Design the sliding rod of an electric screw ram for a combat robot, one a year. It is hollow, because the screw runs up inside it.

The ram's nut is fixed in its lower end and an eye in its upper end; they seat on end faces 212 mm apart. Their spigots, made to suit your part, reach 25 and 17 mm inside. Neither may work loose.

Outside, the rod slides in a plastic bush with a 38.25 mm bore and past a 38 x 2 mm O-ring that wipes off dirt. Inside it must pass a 16 mm screw and a rubber buffer 29 mm across, and a plastic piston on the screw's end runs along the bore to steady it.

The pull is 4.4 kN, with peaks of 6 kN. Weight matters.

Drawn 6061-T6 tube, 38 mm outside and 32 mm inside, needs little work: facing, threading and polishing. The bore leaves 1.5 mm round the buffer. The outside is polished, since it runs on a rubber ring and in a plastic bush.

Threads hold nut and eye, as they take the pull evenly round the wall and can be bonded against turning. I cut M34 x 1.5 at both ends, 26 mm deep, so the longer spigot has 1 mm to spare. Both ends are alike, and the tube can't be fitted the wrong way round.

The threads leave the thinnest wall, 2 mm between 34 and 38 mm, with 226 mm² of section. 6 kN there is 27 MPa, a tenth of what the alloy bears. A thinner tube would be strong enough, but would leave too little wall outside a thread. The end edges are broken 0.3 mm so they don't nick the O-ring.

The part in OpenSCAD (millimetres):

```openscad
// Ram tube.

$fn = 96;

tube_d = 38;
tube_bore = 32;
tube_l = 212;
tube_thread = 34;
tube_thread_l = 26;

// [diameter, z]
tube_profile = [
    [tube_thread, 0],
    [tube_d - 0.6, 0],
    [tube_d, 0.3],
    [tube_d, tube_l - 0.3],
    [tube_d - 0.6, tube_l],
    [tube_thread, tube_l],
    [tube_thread, tube_l - tube_thread_l],
    [tube_bore, tube_l - tube_thread_l],
    [tube_bore, tube_thread_l],
    [tube_thread, tube_thread_l]
];

module turned(profile) {
    rotate_extrude()
        polygon([for (p = profile) [p[0] / 2, p[1]]]);
}

turned(tube_profile);
```
